- Moving link of a double-break power circuit: it joins two fixed contacts 14 mm apart when a sealed contactor closes.
- 40 A continuous at 27 V DC; 400 A for 20 ms in a fault.
- It carries two silver rivet contacts with 4.5 mm heads and 2 mm shanks, 7 mm either side of its centre.
- An insulating carrier moves it. The carrier's wall is 4 mm thick, with a window 5.4 mm high. The bridge enters endways where the window is 6.8 mm high for 3.1 mm of its length, then slides forward to its seat.
- A coil spring, 2.4 mm inside and 3.4 mm outside, pushes on the centre of its back with up to 5.6 N. It must stay centred.
- From the contact line there is 4 mm of room above and 4.2 mm below. The can's lining is 13.3 mm from the centre at each end.
- 60,000 a year.

The narrowest place decides this part: 40 A has to pass through a window 5.4 mm high. The waist there is 5.2 mm wide, so 1.52 mm copper strip gives 7.9 mm² and 5.1 A/mm². Brass would heat more than three times as much.

The waist is 4.4 mm long over a 4 mm wall. Its shoulders keep the bridge from sliding out endways, yet leave it free to tilt until both contacts touch. The ends widen to 6.5 mm to back the contact heads, and still pass the 6.8 mm entry.

A peg 2.2 mm across and 0.6 mm high centres the spring. It is half-sheared from the strip, so it needs no extra piece. Even if only the 3 mm of width beside the peg is counted, bending is 2.8 x 7/1.16 = 17 MPa.

A progressive die pierces, half-shears and blanks the flat part, which is then silvered. No bends are needed.

The part in build123d (millimetres):

```python
"""Bridge."""

from build123d import *

ROW_Y = 7
MAIN_W = 6.5
TIP_SHANK_D = 2
BRIDGE_T, WAIST_L, WAIST_H, WAIST_R, PEG_D, PEG_H = 1.52, 4.4, 5.2, 0.2, 2.2, 0.6
BRIDGE = (BRIDGE_T, MAIN_W, ROW_Y, WAIST_H, TIP_SHANK_D, PEG_D, PEG_H)


def contact_bridge(t, w, row_y, waist_h, hole_d, peg_d, peg_h):
    """Its back lies on z = t, where a half-sheared peg seats the spring."""
    with BuildPart() as bridge:
        with BuildSketch():
            SlotCenterToCenter(2 * row_y, w, rotation=90)
            with GridLocations(waist_h + w, 0, 2, 1):
                RectangleRounded(w, WAIST_L, WAIST_R, mode=Mode.SUBTRACT)
            with GridLocations(0, 2 * row_y, 1, 2):
                Circle(hole_d / 2, mode=Mode.SUBTRACT)
        extrude(amount=t)
        for face, mode in ((t, Mode.ADD), (0, Mode.SUBTRACT)):
            with Locations((0, 0, face + peg_h / 2)):
                Cylinder(peg_d / 2, peg_h, mode=mode)
    return bridge.part


result = contact_bridge(*BRIDGE)
```
